This is one length of a mobile robot's outer side wall, 200 a year, round one corner of a 1,200 x 900 mm body with 70 mm corners. From the body's centre and the floor, it meets the other length at x = -400 on the side y = 450, and at y = -240 on the end x = 600; it stands from 25 to 213 mm high and carries a screwed cover 13.5 mm inside its faces. The side needs openings for a switch tray (112 x 42 at x = 343, z = 169), a service bay (552 x 114 at x = -14, z = 121) and an M30 socket (x = 375, z = 105). The end needs M30 sensors (y = ±111, z = 152), charging contacts (y = ±28, z = 100) and a towing eye (y = -120, z = 75), and the corner takes a lamp 24 mm high at z = 153. A bumper is screwed on at z = 40, and the lead of its switch strip comes in at that height at x = 20 on the side. Two M6 screws at x = ±315, z = 84 hold the side to tabs on the robot's base plate.

The wall is seen, touched and sometimes knocked, and pieces are welded into it. I use 1.9 mm DC01: it bends and rolls cleanly, and its seams can be ground flush before powder coating.

All openings are laser-cut in the flat. The edges that hands meet are brushed there too, while they are easy to reach. The ledges are then bent, and the corner is rolled last.

Along each face the top folds inward into a ledge 24 mm deep, with holes for M4 clinch nuts every 160 mm. The ledge carries the cover and stiffens the long side, where the service opening leaves only 35 mm of wall above it. It stops short of the rounded corner, with small reliefs, because a folded edge could not be rolled.

The charging contacts get 24 mm holes, so the live metal stays well clear of the steel.

The model, in FreeCAD:

```python
"""Far skirt, from the body's centre and the floor. Places on a face are given with x to the right as one faces it:
on the side y = 450 that is the body's x with its sign changed. Only the seams are given in the body's own x and y."""

import math
import FreeCAD as App
import Part
from FreeCAD import Vector

SHEET = 1.9
CLEAR = {3: 3.4, 4: 4.5, 5: 5.5, 6: 6.6, 8: 9, 10: 11, 12: 13.5}
CLINCH_HOLE = 5.4
EDGE_BREAK = 0.3  # on cut edges that a hand meets


def corners_of(x, y, about=(0, 0)):
    """The four corners of a rectangle, anticlockwise."""
    return [(about[0] + i * x, about[1] + j * y) for i, j in ((1, 1), (-1, 1), (-1, -1), (1, -1))]


LENGTH, WIDTH, CORNER = 1200, 900, 70
FLOOR_GAP = 25
DECK_TOP = 215
ROBOT_TOP = 315
SKIRT_TOP = DECK_TOP - SHEET
LEDGE, LEDGE_END, LEDGE_RELIEF, DECK_SCREW_IN, DECK_SCREW_PITCH = 24, 20, 2, 13.5, 160
SKIRT_SEAM_X, SKIRT_SEAM_Y = -400, -240  # welded and ground, on the far faces
SKIRT_SCREW_X, SKIRT_SCREW_Z = 315, 84
LIGHT_Z = 153
LIGHT_HIGH = 24
LIGHT_WRAP = 118
RAIL_Z = 40
LEAD_X, LEAD_HOLE = -20, 7  # where each switch strip's lead passes rail and skirt
FACES = {
    "front": App.Placement(Vector(LENGTH / 2, 0, 0), App.Rotation(Vector(0, 1, 0), Vector(0, 0, 1), Vector(1, 0, 0), "ZXY")),
    "left": App.Placement(Vector(0, WIDTH / 2, 0), App.Rotation(Vector(-1, 0, 0), Vector(0, 0, 1), Vector(0, 1, 0), "ZXY")),
}
DECK_SCREWS = {
    "front": [k * DECK_SCREW_PITCH for k in range(-2, 3)],
    "left": [k * DECK_SCREW_PITCH for k in range(-3, 4)],
}
RAIL_SCREWS = {"front": (-190, 190), "left": (-440, -40, 40, 440)}
CONTROL_Z, RECESS_HIGH = 169, 42
STOP_X = -343
STOP_WIDE = 112
PANEL_HOLE = {19: 19.2, 22: 22.3, 30: 30.5}  # IEC 60947-5-1 for 22 and 30
SONAR_Y, SONAR_Z = 111, 152
CHARGE_Z = 100
CHARGE_SCREW = 62
CHARGE_HOLE = 24
CONTACT_X = 28
DOOR_X = 14
DOOR_Z = 121
DOOR_WINDOW = (552, 114)
DOOR_HOLES = corners_of(285, 28, (0, 12))
CHARGE_SOCKET_AT, TOW_AT, TOW_HOLE = (-375, 105), (-120, 75), 32


def rounded_box(length, width, radius):
    """A block of the skirt's height with round upright edges."""
    box = Part.makeBox(length, width, SKIRT_TOP - FLOOR_GAP, Vector(-length / 2, -width / 2, FLOOR_GAP))
    return box.makeFillet(radius, [e for e in box.Edges if e.BoundBox.ZLength > 1])


def bent_ledge(root, end):
    """Sheet bent inwards at the top of a face, with an inside radius of one thickness."""
    def at(inward, z):
        return Vector(-end, z, -inward)

    inside, outside = SHEET, 2 * SHEET
    bend_z = SKIRT_TOP - outside
    slant = math.sqrt(0.5)
    outline = [
        Part.LineSegment(at(0, root), at(0, bend_z)),
        Part.Arc(at(0, bend_z), at(outside * (1 - slant), bend_z + outside * slant), at(outside, SKIRT_TOP)),
        Part.LineSegment(at(outside, SKIRT_TOP), at(LEDGE, SKIRT_TOP)),
        Part.LineSegment(at(LEDGE, SKIRT_TOP), at(LEDGE, SKIRT_TOP - SHEET)),
        Part.LineSegment(at(LEDGE, SKIRT_TOP - SHEET), at(outside, SKIRT_TOP - SHEET)),
        Part.Arc(at(outside, SKIRT_TOP - SHEET), at(outside - inside * slant, bend_z + inside * slant), at(SHEET, bend_z)),
        Part.LineSegment(at(SHEET, bend_z), at(SHEET, root)),
        Part.LineSegment(at(SHEET, root), at(0, root)),
    ]
    return Part.Face(Part.Wire([c.toShape() for c in outline])).extrude(Vector(2 * end, 0, 0))


def ledge_end(face):
    return DECK_SCREWS[face][-1] + LEDGE_END


def skirt_windows(face):
    """The openings of one face as (x, z, width, height)."""
    stop = (STOP_X, CONTROL_Z, STOP_WIDE, RECESS_HIGH)
    return {"left": [stop, (DOOR_X, DOOR_Z, *DOOR_WINDOW)]}.get(face, [])


def skirt_holes(face):
    """The round holes of one face as (x, z, diameter)."""
    found = [(x, RAIL_Z, CLINCH_HOLE) for x in RAIL_SCREWS[face]]
    if face == "left":
        found += [(DOOR_X + x, DOOR_Z + z, CLINCH_HOLE) for x, z in DOOR_HOLES] + [(*CHARGE_SOCKET_AT, PANEL_HOLE[30])]
        return found + [(LEAD_X, RAIL_Z, LEAD_HOLE)] + [(side * SKIRT_SCREW_X, SKIRT_SCREW_Z, CLEAR[6]) for side in (-1, 1)]
    found += [(side * SONAR_Y, SONAR_Z, PANEL_HOLE[30]) for side in (-1, 1)]
    return found + [(*TOW_AT, TOW_HOLE)] + [(side * x, CHARGE_Z, d) for side in (-1, 1) for x, d in ((CHARGE_SCREW, CLINCH_HOLE), (CONTACT_X, CHARGE_HOLE))]


DECK_HOLES = [place.multVec(Vector(x, 0, -DECK_SCREW_IN)) for face, place in FACES.items() for x in DECK_SCREWS[face]]

# The skirt, with a ledge for the deck along each far face. Its cut edges are brushed by hand
# before it is bent; the break is drawn where it lies open.
skirt = rounded_box(LENGTH, WIDTH, CORNER).cut(rounded_box(LENGTH - 2 * SHEET, WIDTH - 2 * SHEET, CORNER - SHEET))
skirt = skirt.makeChamfer(EDGE_BREAK, [e for e in skirt.Edges if e.BoundBox.ZLength < 0.01])

root = SKIRT_TOP - 2 * SHEET - LEDGE_RELIEF
for face, place in FACES.items():
    matrix = place.toMatrix()
    end = ledge_end(face)
    relief = Part.makeBox(2 * (end + LEDGE_RELIEF), LEDGE, LEDGE, Vector(-end - LEDGE_RELIEF, root, -LEDGE / 2))
    skirt = skirt.cut(relief.transformed(matrix))
    skirt = skirt.fuse(bent_ledge(root, end).transformed(matrix)).removeSplitter()

    for x, z, width, height in skirt_windows(face):
        window = Part.makeBox(width, height, 4 * SHEET, Vector(x - width / 2, z - height / 2, -2 * SHEET))
        skirt = skirt.cut(window.transformed(matrix))
        rim = []
        for e in skirt.Edges:
            middle = place.inverse().multVec(e.CenterOfMass)
            if abs(middle.z) < 0.01 and abs(middle.x - x) < width / 2 + 0.01 and abs(middle.y - z) < height / 2 + 0.01:
                rim.append(e)
        skirt = skirt.makeChamfer(EDGE_BREAK, rim)

    drills = [Part.makeCylinder(d / 2, 3 * SHEET, Vector(x, z, -2 * SHEET)).transformed(matrix) for x, z, d in skirt_holes(face)]
    skirt = skirt.cut(drills)

tow_edges = [e for e in skirt.Edges if isinstance(e.Curve, Part.Circle) and math.isclose(2 * e.Curve.Radius, TOW_HOLE, abs_tol=1e-6)]
skirt = skirt.makeChamfer(EDGE_BREAK, tow_edges)

light = Part.makeBox(
    2 * LIGHT_WRAP, 2 * LIGHT_WRAP, LIGHT_HIGH,
    Vector(LENGTH / 2 - LIGHT_WRAP, WIDTH / 2 - LIGHT_WRAP, LIGHT_Z - LIGHT_HIGH / 2),
)
deck_drills = [Part.makeCylinder(CLINCH_HOLE / 2, 3 * SHEET, Vector(p.x, p.y, SKIRT_TOP - 2 * SHEET)) for p in DECK_HOLES]
skirt = skirt.cut([light] + deck_drills)

result = skirt.common(Part.makeBox(LENGTH, WIDTH, ROBOT_TOP, Vector(SKIRT_SEAM_X, SKIRT_SEAM_Y, 0))).removeSplitter()
Part.show(result)
```
